Belt torque enters a robot's elbow gear through this part, at up to 3.2 Nm and 3900 rpm. Along its axis, from the outer face of the first bearing, it meets a 15 × 28 × 7 ball bearing at 0 to 7 mm, the gear's wave generator at 31.5 to 42.5 mm (18 mm bore, four M3 threads on a 28 mm circle in the face at 31.5), a second such bearing at 46 to 53, a 15 mm grease seal at 54 to 57, and a pulley from 57.5 to 73.5 with a 12 mm bore that has a 0.5 mm flat. The belt pulls with about 185 N, the pulley can be reached only from its end, and 400 are needed a year.

All the seats lie on one axis, so this is a turned shaft, 73 mm long, in C45. The steel can be hardened where the seal's lip runs; that track and the bearing seats are ground.

A 36 mm collar, 5 mm thick, lies against the wave generator and takes four M3 screws, so the torque does not depend on a press fit. Shoulders of 18 mm locate both bearings and stay below their inner rings' outside.

The second bearing has to pass over the seal track. The track is therefore 14.96 mm, against 15.005 mm at the bearing seat, and the ring slides over it without force.

The pulley sits on a 12 mm end with a flat. An M5 thread, 12 mm deep in the end face, clamps it, since no driver reaches a set screw. At 3.2 Nm this end sees only about 10 MPa in torsion.

The part in build123d (millimetres):

```python
"""J3 shaft. The brief's zero, the outer face of the first bearing, lies at z = 14 here; z runs toward the pulley."""

import math
from typing import NamedTuple
from build123d import *

PLAY = 0.04  # on the diameter of a pilot
JS6 = 0.005
LEAD = 0.5  # lead-in chamfer
PITCH = {3: 0.5, 4: 0.7, 5: 0.8, 6: 1.0, 8: 1.25, 12: 1.0}
CLEARANCE = {3: 3.4, 4: 4.5, 5: 5.5, 6: 6.6, 8: 9}
COUNTERBORE = {3: 6.5, 4: 8, 5: 9.5, 6: 11, 8: 15}
DRILL_POINT = 0.3  # height of a 118 degree point, in diameters
BLADE = 3


def ring(pcd, count, first=0, about=(0, 0)):
    turns = [math.radians(first + 360 * k / count) for k in range(count)]
    return [(about[0] + pcd / 2 * math.cos(t), about[1] + pcd / 2 * math.sin(t)) for t in turns]


def both(size, about=0):
    return about - size, about + size


def on_z(z, side, points=((0, 0),)):
    """Spots (x, y) on a face that looks up or down."""
    return [Plane((x, y, z), x_dir=(1, 0, 0), z_dir=(0, 0, side)) for x, y in points]


class Holes(NamedTuple):
    """Like holes. Each spot lies at the mouth, or where the screw's head bears, and looks out of the metal."""

    spots: list
    kind: str  # drill, tap, ream or seat
    d: float
    depth: float
    blind: bool = False
    head: float = 0  # a counterbore's diameter
    over: float = 0  # how far the counterbore or seat runs on above the spot
    lead: float = 0  # chamfer or countersink at the mouth


def clear(spots, screw, depth, over=0, lead=0):
    return Holes(spots, "drill", CLEARANCE[screw], depth, head=COUNTERBORE[screw] if over else 0, over=over, lead=lead)


def tapped(spots, screw, depth, blind=True, over=0):
    return Holes(spots, "tap", screw, depth, blind, head=COUNTERBORE[screw] if over else 0, over=over)


def pilot_hole(holes):
    """Diameter and depth of what is drilled before the tap or reamer."""
    if holes.kind == "tap":
        return round(holes.d - PITCH[holes.d], 1), holes.depth + 3 * PITCH[holes.d]
    return (round(holes.d, 1) - (0.2 if holes.d <= 13 else 0.25), holes.depth + 1) if holes.kind == "ream" else (holes.d, holes.depth)


def lathe(points):
    """The solid that a profile (r, z) sweeps about z."""
    return Solid.revolve(Face(Wire.make_polygon([(r, 0, z) for r, z in points])), 360, Axis.Z)


def cut(*patterns):
    """Takes patterns of holes out of the piece that is being built."""
    for h in patterns:
        r, top = h.d / 2, h.over or 0.01
        mouth = [(h.head / 2, top), (h.head / 2, 0), (r, 0)] if h.head else [(r + h.lead, top), (r + h.lead, 0), (r, -h.lead)] if h.lead else [(r, top)]
        floor = [(r, -h.depth), (0, -h.depth)]
        if h.blind:
            d, depth = pilot_hole(h)
            floor = [(r, -h.depth), (d / 2, -h.depth), (d / 2, -depth), (0, -depth - DRILL_POINT * d)]
        tool = lathe([(0, top), *mouth, *floor])
        add([tool.moved(spot.location) for spot in h.spots], mode=Mode.SUBTRACT)


def mark(*notches):
    for n in notches:
        add(along_z(belted((0, 0, BLADE / 2), (n.length, 0, BLADE / 2)), -n.depth, 1).moved(n.spot.location), mode=Mode.SUBTRACT)


def turn(points, mode=Mode.ADD):
    """Revolves a profile (r, z) in the piece that is being built."""
    with BuildSketch(Plane.XZ) as profile:
        Polygon(*points, align=None)
    revolve(profile.sketch, Axis.Z, mode=mode)


def stepped(start, steps, inside=False):
    """One side of a turned profile, going up from z = start: each step is (diameter, z at which it ends). Edges that lead into a fit are chamfered."""
    points, way = [], 1 if inside else -1
    for k, (d, end) in enumerate(steps):
        r, low = d / 2, steps[k - 1][1] if k else start
        proud = lambda j: not 0 <= j < len(steps) or way * (steps[j][0] - d) >= 4 * LEAD
        points += [(r + way * LEAD, low), (r, low + LEAD)] if proud(k - 1) else [(r, low)]
        points += [(r, end - LEAD), (r + way * LEAD, end)] if proud(k + 1) else [(r, end)]
    return points


class Turned(NamedTuple):
    """A piece off the lathe: its outside and its bore as steps along z."""

    start: float
    outside: list
    bore: list = ()

    def profile(self):
        end = self.outside[-1][1]
        return stepped(self.start, self.outside) + (stepped(self.start, self.bore, True) if self.bore else [(0, self.start), (0, end)])[::-1]


def belted(*circles):
    """The face inside a string round circles (u, v, radius), listed anticlockwise; a radius of 0 is a corner."""
    runs = []
    for (u0, v0, r0), (u1, v1, r1) in zip(circles, circles[1:] + circles[:1]):
        normal = math.atan2(v1 - v0, u1 - u0) - math.acos((r0 - r1) / math.hypot(u1 - u0, v1 - v0))
        way = Vector(math.cos(normal), math.sin(normal))
        runs.append((Vector(u0, v0) + way * r0, Vector(u1, v1) + way * r1))
    edges = []
    for (a, b), (c, _) in zip(runs, runs[1:] + runs[:1]):
        edges += [Edge.make_line(a, b)] + ([Edge.make_tangent_arc(b, b - a, c)] if (c - b).length > 1e-6 else [])
    return Face(Wire(edges))


def along_z(face, z0, z1):
    return Solid.extrude(face.moved(Pos(0, 0, z0)), (0, 0, z1 - z0))


class Gear(NamedTuple):
    """A hat-type strain wave unit with its crossed roller bearing; z runs from the flexspline's flange to the circular spline's face."""

    name: str
    ratio: int
    od: float
    ring: float  # length of the outer ring
    length: float
    pilot: float
    outer_pcd: float
    inner_pcd: float
    inner_screws: int
    screw: int
    thread: float  # depth of the inner threads
    wave_d: float
    wave_w: float
    bore: float
    wave_pcd: float  # of four M3 threads, if the shaft has a collar
    end_screw: int  # if the bore is blind, and a screw draws the shaft's end into it
    seal: tuple  # O-ring in the flexspline's flange: bore, cord
    face_seal: tuple  # O-ring in the circular spline's face
    grams: int

    @property
    def wave(self):
        return self.length - WAVE_SET - self.wave_w, self.length - WAVE_SET

    def inner_holes(self, first=0, about=(0, 0)):
        return ring(self.inner_pcd, self.inner_screws, first + 180 / self.inner_screws, about)


WAVE_SET = 2.5
COLLAR = 5
GEAR = {
    1: Gear("high-torque hollow strain wave reducer size 32, 100:1, bearing for 580 Nm of tilt", 100, 142, 26, 44, 110, 132, 100, 16, 5, 11, 80, 14, 44, 56, 0, (116, 2), (86, 1.5), 2850),
    2: Gear("high-torque strain wave reducer size 32, 120:1", 120, 142, 26, 44, 110, 132, 100, 16, 5, 11, 80, 14, 19, 0, 6, (116, 2), (86, 1.5), 2950),
    3: Gear("high-torque strain wave reducer size 25, 80:1", 80, 110, 22, 37, 85, 102, 77, 16, 4, 10, 62, 11, 18, 28, 0, (89, 1.5), (67, 1), 1310),
    4: Gear("flat hollow strain wave reducer size 20, 50:1", 50, 90, 14, 19, 69, 84, 61.4, 12, 3, 7, 50, 7.5, 25, 0, 0, (73, 1.5), (54, 1), 520),
    5: Gear("flat strain wave reducer size 17, 100:1", 100, 80, 14, 18.5, 59, 74, 52, 12, 3, 7, 42, 7, 8, 0, 3, (63, 1.5), (46, 0.8), 420),
}
FLAT = 0.5


class Belt(NamedTuple):
    """A toothed belt and its two pulleys, the motor's first; that one has no outer flange, so the slack belt slides off it."""

    pitch: int
    length: int
    width: int
    teeth: tuple
    bores: tuple
    set_screws: tuple  # thread, length

    def od(self, k):
        return round(self.teeth[k] * self.pitch / math.pi - {5: 1.14, 3: 0.76}[self.pitch], 2)

    @property
    def wide(self):
        return self.width + 3


BELT = {
    1: Belt(5, 295, 15, (32, 36), (19, 40), (5, 6)),
    3: Belt(5, 500, 12, (18, 22), (14, 12), (4, 4)),
    4: Belt(3, 216, 6, (26, 44), (8, 25), (3, 5)),
    5: Belt(3, 312, 6, (26, 24), (8, 8), (3, 5)),
}
HUB = 0.5  # of a pulley, on each side
SEAL = {1: (42, 52, 4), 3: (15, 21, 3), 4: (28, 35, 4), 5: (8, 12, 3)}
J3_FACE_Y = 59
J3_PULLEY_Y = 72
J3_BACK_Y = J3_FACE_Y - GEAR[3].length
J3_BEARING_Y = (J3_BACK_Y - 8, J3_FACE_Y + 1)
J3_WAVE_Y = J3_BACK_Y + GEAR[3].wave[0]
J3_SHAFT = Turned(J3_BEARING_Y[0], [(15 + JS6, J3_BEARING_Y[0] + 7), (18, J3_WAVE_Y - COLLAR), (36, J3_WAVE_Y), (18 - PLAY, J3_BEARING_Y[1]), (15 + JS6, J3_BEARING_Y[1] + 7),
                                    (SEAL[3][0] - PLAY, J3_PULLEY_Y - HUB), (BELT[3].bores[1], J3_PULLEY_Y + BELT[3].wide)])


def slab(x=(-999, 999), y=(-999, 999), z=(-999, 999)):
    return Solid.make_box(x[1] - x[0], y[1] - y[0], z[1] - z[0], Plane((x[0], y[0], z[0])))


def flat(d, z0, z1):
    """What is milled off a shaft for a D-bore."""
    return slab((d / 2 - FLAT, d), both(d), (z0, z1))


def collar_holes(joint, z):
    return clear(on_z(z, 1, ring(GEAR[joint].wave_pcd, 4, 45)), 3, COLLAR)


J3_SHAFT_HOLES = collar_holes(3, J3_WAVE_Y)
J3_SHAFT_THREAD = tapped(on_z(J3_SHAFT.outside[-1][1], 1), 5, 12)
J3_FLAT = (BELT[3].bores[1], J3_PULLEY_Y - HUB, J3_PULLEY_Y + BELT[3].wide)
shape = J3_SHAFT
holes = [J3_SHAFT_HOLES, J3_SHAFT_THREAD]
flats = [J3_FLAT]
notches = ()

with BuildPart() as piece:
    turn(shape.profile())
    for size in flats:
        add(flat(*size), mode=Mode.SUBTRACT)
    cut(*holes)
    mark(*notches)

result = piece.part
```
